A rod held by a ball joint at each end is free to spin about its own length. In a delta robot, two of these plates, one in front of a rod pair and one behind, stop that while the pair leans sideways as a parallelogram.
- Datum: midway between the rods, whose pivots lie at ±75
- At each pivot: a pressed-in plastic bush, 8 outside, with a 12 flange on the inner side; its barrel reaches 3 beyond the flange
- Two spacers tie the plates together, with M4 threads at ±38
- None of the rods' lengthwise force passes through, but springs that pull the two rods together near their ends press each plate lengthwise with up to 25 N; the plates swing and accelerate with the rods at up to 5 g
- Wash water, no coating that can flake
- 1,800 a year

The plate is flat, so it is laser-cut from 304 and passivated. No bending or coating is needed. Its 3 mm match the bush's barrel.

The outline is a slot shape, 166 by 16, which leaves 4 mm round each bush. A laser-cut edge is too rough for a press fit, so the two 8 mm seats are drilled and reamed in a jig. That also fixes their distance of 150, which must equal the distance of the ball joints or the rods would bind.

Holes of 4.5 take the M4 bolts. Four slots of 18 by 6 remove about a sixth of the weight and leave 5 mm of metal along each edge. On these two strips of 5 by 3 the springs' 25 N make less than 1 MPa.

The model, in build123d:

```python
"""Tie plate."""

import math
from collections import namedtuple
from build123d import *

Holes = namedtuple("Holes", "places d depth kind pitch", defaults=("through", 0))  # kind: through, blind, seat, bore, tap, tap through, ream, ream through
Turned = namedtuple("Turned", "outside inside", defaults=((),))  # (diameter, z) or (diameter, z, radius of the arc that ends there, negative if hollow), z rising
COARSE = {3: 0.5, 4: 0.7, 5: 0.8, 6: 1, 8: 1.25, 10: 1.5, 12: 1.75}  # ISO 261
DRILL_POINT = 140


def tan(angle):
    return math.tan(math.radians(angle))


def on_top(z, points=((0, 0),)):
    return [Pos(x, y, z) for x, y in points]


PAIR = 150
LINER_D = 21.5
TIE_BOLT = 38
TIE_SLOT = (18, 6)
Tie = namedtuple("Tie", "width thickness pivots slots")
TIES = {"Tie plate": Tie(16, 3, (-PAIR / 2, PAIR / 2), (-56, -20, 20, 56)), "Upper tie plate": Tie(20, 4, (-PAIR / 2, 0, PAIR / 2), ())}  # the upper tie plate is a part of its own
BUSH = (6, 8, 4, 12, 1)
TIE_HOLES = {name: {"bush seats": Holes(on_top(tie.thickness, [(x, 0) for x in tie.pivots]), BUSH[1], tie.thickness, "ream through")} for name, tie in TIES.items()}


def half_section(turned):
    """The face that revolves about z into a turned piece."""
    outside, inside = list(turned.outside), list(turned.inside)
    axis = [(0, z) for d, z, *_ in (outside[-1], outside[0]) if d]
    points = outside + (inside[::-1] or axis)
    with BuildSketch(Plane.XZ) as section:
        with BuildLine():
            for a, b in zip(points, points[1:] + points[:1]):
                ends = (a[0] / 2, a[1]), (b[0] / 2, b[1])
                RadiusArc(*ends, -b[2]) if len(b) > 2 else Line(*ends)
        make_face()
    return section.sketch


def pitch_of(holes):
    return holes.pitch or COARSE[holes.d]


def pilot_of(holes):
    """Diameter and depth of the drilled hole under a tap or reamer."""
    if holes.kind.startswith("tap"):
        return round(holes.d - pitch_of(holes) + 0.01, 1), holes.depth + 3 * pitch_of(holes) * (holes.kind == "tap")
    if holes.kind.startswith("ream"):
        return round(holes.d - 0.2, 1), holes.depth + (holes.kind == "ream")
    return holes.d, holes.depth


def lead_in(holes):
    """The chamfer at the mouth of a wide bore."""
    return 0.5 * (holes.kind == "bore" and holes.d >= LINER_D)


def drill(table):
    """Cuts a table of holes into the part that is being built."""
    for holes in table.values():
        edge = lead_in(holes)
        outline = [(holes.d, -holes.depth), (holes.d, -edge)] + [(holes.d + 2 * edge, 0)] * bool(edge)
        if holes.kind in ("tap", "ream", "blind"):
            d, depth = pilot_of(holes)
            outline = [(0, -depth - d / 2 / tan(DRILL_POINT / 2))] + [(d, -depth), (d, -holes.depth)] * (holes.kind != "blind") + outline
        cutter = revolve(half_section(Turned(outline)), Axis.Z, mode=Mode.PRIVATE)
        with Locations(*holes.places):
            add(cutter, mode=Mode.SUBTRACT)


name = "Tie plate"

with BuildPart() as plate:
    with BuildSketch():
        SlotCenterToCenter(PAIR, TIES[name].width)
        with GridLocations(2 * TIE_BOLT, 0, 2, 1):
            Circle(2.25, mode=Mode.SUBTRACT)
        for x in TIES[name].slots:
            with Locations((x, 0)):
                SlotOverall(*TIE_SLOT, mode=Mode.SUBTRACT)
    extrude(amount=TIES[name].thickness)
    drill(TIE_HOLES[name])

result = plate.part
```
